- One of four pins under a floating frame that carries a microplate tray. It guides the frame, locates the tray, and takes the press force down to a fixed beam.
- Datum: the frame's underside, z = 0, up positive.
- Frame: aluminium, 3 mm thick, 4 mm reamed hole. The pin stays in it for good.
- Tray: lies on the frame's top and lifts off by hand. Its sockets are 4.5 mm deep, two of 4.1 mm and two of 5 mm diameter.
- Drawer floor: sheet from z −5 to −7 with a 5.4 mm hole. A spring with a 6.8 mm inside diameter pushes the frame up off it with 4 N a pin. The frame must not rise above this position.
- Beam: top at z −12. The frame must land on it after sinking 1 mm.
- Load: 80 N a pin, 250 N in a motor stall.
- Spills and ethanol.
- 4,000 a year.

All the features are round and on one axis, so the pin is turned from bar in one chucking. Stainless 303 cuts well and bears the spills.

The shank is 5 mm, which slides in the 5.4 mm floor hole and inside the spring. It ends 11 mm below the frame, so it meets the beam after 1 mm. Above it, a 4.03 mm seat presses into the 4 mm hole. The step between the two carries the load: 250 N on 7 mm² is 35 MPa, so the press fit need not hold it.

A 3.9 mm spigot stands 4 mm above the frame. It has 0.2 mm of play in the closer sockets and does not touch bottom, so the tray lies on the frame. Both ends have 0.5 mm chamfers.

A groove of 4 mm diameter, just under the drawer floor, takes an E-clip that holds the frame down against the spring.

The part in CadQuery (millimetres):

```python
"""Carrier pin."""

import cadquery as cq

NEST_Z = 157
CARRIER = (131.5, 96, 6)
TRAY_Z = 141
BAR = 12
PIN_D = 5
PIN_SEAT = 4
SPIGOT = (3.9, 4)
CRADLE_T = 3
SINK = 1
CRADLE_Z = NEST_Z - CARRIER[2] - CRADLE_T
PIN_CLIP = (4, 9, 0.7)
DECK_Z = 114
SLAB_T = 10
DECK_TOP = DECK_Z + SLAB_T
PIN_TIP = DECK_TOP + BAR + SINK - CRADLE_Z
TIGHT = 0.03
EDGE = 0.5


def clip_groove(d, clip, top):
    groove, _, t = clip
    return (
        cq.Workplane("XY", origin=(0, 0, top - t - 0.1))
        .circle(d)
        .circle(groove / 2)
        .extrude(t + 0.1)
    )


p = (
    cq.Workplane("XY", origin=(0, 0, PIN_TIP))
    .circle(PIN_D / 2)
    .extrude(-PIN_TIP)
    .faces(">Z")
    .workplane()
    .circle((PIN_SEAT + TIGHT) / 2)
    .extrude(CRADLE_T)
    .faces(">Z")
    .workplane()
    .circle(SPIGOT[0] / 2)
    .extrude(SPIGOT[1])
    .faces("<Z or >Z")
    .edges()
    .chamfer(EDGE)
    .cut(clip_groove(PIN_D, PIN_CLIP, TRAY_Z - CRADLE_Z))
)

result = p
```
